What we want here is the vane of a sprinkler flow switch. It must catch a trickle, yet let a fire's full flow by.

Measure from the stem's pivot. The pipe's axis is 75.5 mm below; its bore is 77.9 mm ±1%. The vane swings 5° each side of square. It goes in through a 50.8 mm hole, by hand.

The 6 mm stem ends 52 mm below the pivot. Its last 17 mm is a flat, 11.8 × 2.4 mm, with a 4 mm cross hole 45 mm below the pivot. Two fixed dams, 3 mm thick, end 43 mm below; the gap between them is 23 mm wide there and 15 mm wide at 31 mm below.

At the alarm flow the vane must carry up to 8 N at the pipe's axis without folding. At 5.5 m/s its drag should stay within 55 N. Water is at 4 to 49 °C. 30,000 a year.

One piece has to be stiff at 8 N and limp beyond it. LDPE allows both by thickness alone, and can be moulded straight over the stem, where the cross hole keys it.

The web is 1.2 mm thick, so it rolls up for the hole and folds in heavy flow. It is a slight oval, 75.5 × 74.8 mm, cut off flat at the top. That leaves 1.2 mm at the sides, small enough to build pressure, and 1.8 mm at the tip, where small pipes and warm water take up most room. Its top edge is 1.5 mm below the dams.

Three ribs, fanned by 26°, carry the load from the web to the hub. They taper from 5 mm thick at the root to 3.7 mm near the point. The hub is 15.5 mm wide and 5.5 mm thick, and covers the flat by about 1.5 mm a side. A 3 mm radius where web meets hub resists tearing. The sprue feeds the hub, so plastic runs from thick to thin.

The part in OpenSCAD (millimetres):

```openscad
// Paddle.

$fn = 96;
eps = 0.01;

PIPE_BORE = 77.9;
PIPE_Z = 53.5;
NECK_Z = 73.6;
NECK_GAP = 0.4;
PADDLE_D = PIPE_BORE - 2.4;
PADDLE_T = 1.2;
PADDLE_TOP = -44.5;
PADDLE_H = PADDLE_D - 0.7;  // slightly oval, so that its tip clears the smallest pipe in warm water
PADDLE_RISE = 0.25;
HUB_W = 15.5;
HUB_T = 5.5;
HUB_TOP = -37;
HUB_END = -58;
RIB_W = 4.5;
RIB_FAN = 26;
RIB_L = [49, 45];
RIB_POINT = 6;
RIB_T = [5, 3.7];  // at the root and near the point: the web stays flat up to the alarm flow, and folds beyond it
DRAFT = 8;
STEM_D = 6;
STEM_END = -52;
STEM_FLAT = 17;
KEY_D = 4;
KEY_AT = 7;
PIN_D = 3;
BASE_Z = PIPE_Z + NECK_Z + NECK_GAP;
PIVOT_Z = BASE_Z + PIN_D / 2;

end = HUB_END - RIB_L[0];

// The stem's lower end, pressed flat and pierced, to key the paddle.
module stem_flat() {
    difference() {
        translate([-1.96 * STEM_D / 2, -0.4 * STEM_D / 2, STEM_END])
            cube([1.96 * STEM_D, 0.4 * STEM_D, STEM_FLAT]);
        translate([0, 0, STEM_END + KEY_AT])
            rotate([90, 0, 0])
                cylinder(d = KEY_D, h = STEM_D, center = true);
    }
}

// the web runs into the hub with a radius, so that it doesn't tear when it folds
module web() {
    rotate([90, 0, 0])
        linear_extrude(PADDLE_T, center = true)
            offset(r = -3) offset(delta = 3) {
                difference() {
                    translate([0, PIPE_Z + PADDLE_RISE - PIVOT_Z])
                        scale([1, PADDLE_H / PADDLE_D])
                            circle(d = PADDLE_D, $fn = 360);
                    square([PADDLE_D, -2 * PADDLE_TOP], center = true);
                }
                translate([0, PADDLE_TOP])
                    square([HUB_W - 0.5, 7], center = true);
            }
}

// a convex outline, widest in the middle plane and drafted to both faces
module drafted() {
    hull() {
        linear_extrude(eps, center = true)
            children();
        linear_extrude(HUB_T, center = true)
            offset(delta = -HUB_T / 2 * tan(DRAFT))
                children();
    }
}

// hub and three ribs, which run out into the web
module hub() {
    rotate([90, 0, 0]) {
        drafted()
            translate([0, (HUB_TOP + HUB_END) / 2])
                square([HUB_W, HUB_TOP - HUB_END], center = true);
        for (side = [-1, 0, 1]) {
            tip = -RIB_L[abs(side)];
            translate([side * (HUB_W - RIB_W - 1) / 2, HUB_END + 1, 0])
                rotate(side * RIB_FAN)
                    drafted()
                        polygon([
                            [-RIB_W / 2, RIB_W], [-RIB_W / 2, tip + RIB_POINT], [-0.8, tip], [0.8, tip],
                            [RIB_W / 2, tip + RIB_POINT], [RIB_W / 2, RIB_W],  // rooted well inside the hub
                        ]);
        }
    }
}

module profile() {
    rotate([90, 0, 90])
        linear_extrude(2 * PADDLE_D, center = true)
            for (side = [0, 1])
                mirror([side, 0])
                    polygon([
                        [0, 0], [-HUB_T / 2, 0], [-HUB_T / 2, STEM_END], [-RIB_T[0] / 2, HUB_END - 2],
                        [-RIB_T[1] / 2, end + RIB_POINT], [-PADDLE_T / 2 - 0.4, end], [0, end],
                    ]);
}

difference() {
    union() {
        web();
        intersection() {
            hub();
            profile();
        }
    }
    stem_flat();
}
```
